The rotor controls of an unmanned helicopter swing on nine small pivots, each on a steel shoulder screw. Each needs a bearing that can be replaced without scrapping the arm or block it sits in.

- Housing: a reamed 6.00 mm hole, through 5 mm of aluminium at eight pivots and 4 mm at one. The narrowest arm is 9 mm wide.
- Screw: shoulder 3.96 mm in diameter and 6.2 mm long, between its 6.8 mm head and a flat seat.
- The housing must not rub on the face beside it, and end play should be about 0.2 mm.
- Motion: up to 15° each way, 22.5 times a second.
- Load: about 25 N across the pivot.
- Dust and little lubrication.
- Quantity: 180 a year.

Small, fast swings never build an oil film, so the material must bear dry rubbing against steel. Phosphor bronze does, and it wears before the screw.

The shank is 6.03 mm, a 0.03 mm press in the housing. The press closes the 4 mm bore by 0.01 to 0.02 mm, which leaves 0.02 to 0.03 mm on the screw, still enough to turn freely.

A 0.9 mm flange keeps the aluminium off its neighbour on one side. With the 5.1 mm shank it makes 6 mm in all, which leaves 0.2 mm of end play under the 6.2 mm shoulder. Because the bush sets that length, the 4 mm arm gets the same play. At 8 mm across, the flange stays inside the 9 mm arm.

On the other side a 5 mm shank would end flush with a 5 mm housing, so the aluminium could still rub there, on the screw's head or, where the flange lies under the head, on the seat. At 5.1 mm the shank stands 0.1 mm proud of those eight housings, and the flange gives up the same 0.1 mm, so that the end play stays.

Two of the bushes face each other in the rotor head, with the seesaw between them. Their proud shanks leave 19.8 mm, and the seesaw measures 19.8 mm across its two seats, so it would have no play. Its designer is asked to take 0.1 mm off each seat, which gives it 0.2 mm.

The load spreads over 4 x 6 mm, about 1 MPa.

Turned from bar, reamed and parted off, it needs one short operation, which suits 180 a year. Small chamfers lead it into the hole.

The model, in FreeCAD:

```python
"""Pivot bush."""

import FreeCAD as App
import Part
from FreeCAD import Vector

LEAD_IN = 0.3


def half_section(points):
    """(radius, z) round a turned piece, to be revolved about z."""
    corners = [Vector(r, 0, z) for r, z in points]
    return Part.Face(Part.makePolygon(corners + corners[:1]))


def shaft_profile(*steps, start=0.0, bore=0.0):
    """(diameter, length) after each other along z, with a lead-in at both ends."""
    points, z = [(bore / 2, start)], start
    for d, length in steps:
        points += [(d / 2, z), (d / 2, z + length)]
        z += length
    (r0, z0), (r1, z1) = points[1], points[-1]
    return [points[0], (r0 - LEAD_IN, z0), (r0, z0 + LEAD_IN), *points[2:-1], (r1, z1 - LEAD_IN), (r1 - LEAD_IN, z1), (bore / 2, z1)]


BUSH = (4, 6, 8, 5)  # bore, outside, flange and the thickness of most housings
PROUD = 0.1  # the shank stands that far out of such a housing; the flange is as much thinner than 1, which keeps the end play
BUSH_PROFILE = shaft_profile((BUSH[2], 1 - PROUD), (BUSH[1] + 0.03, BUSH[3] + PROUD), start=PROUD - 1, bore=BUSH[0])


def make_pivot_bush():
    return half_section(BUSH_PROFILE).revolve(Vector(0, 0, 0), Vector(0, 0, 1), 360)


result = make_pivot_bush()
Part.show(result)
```
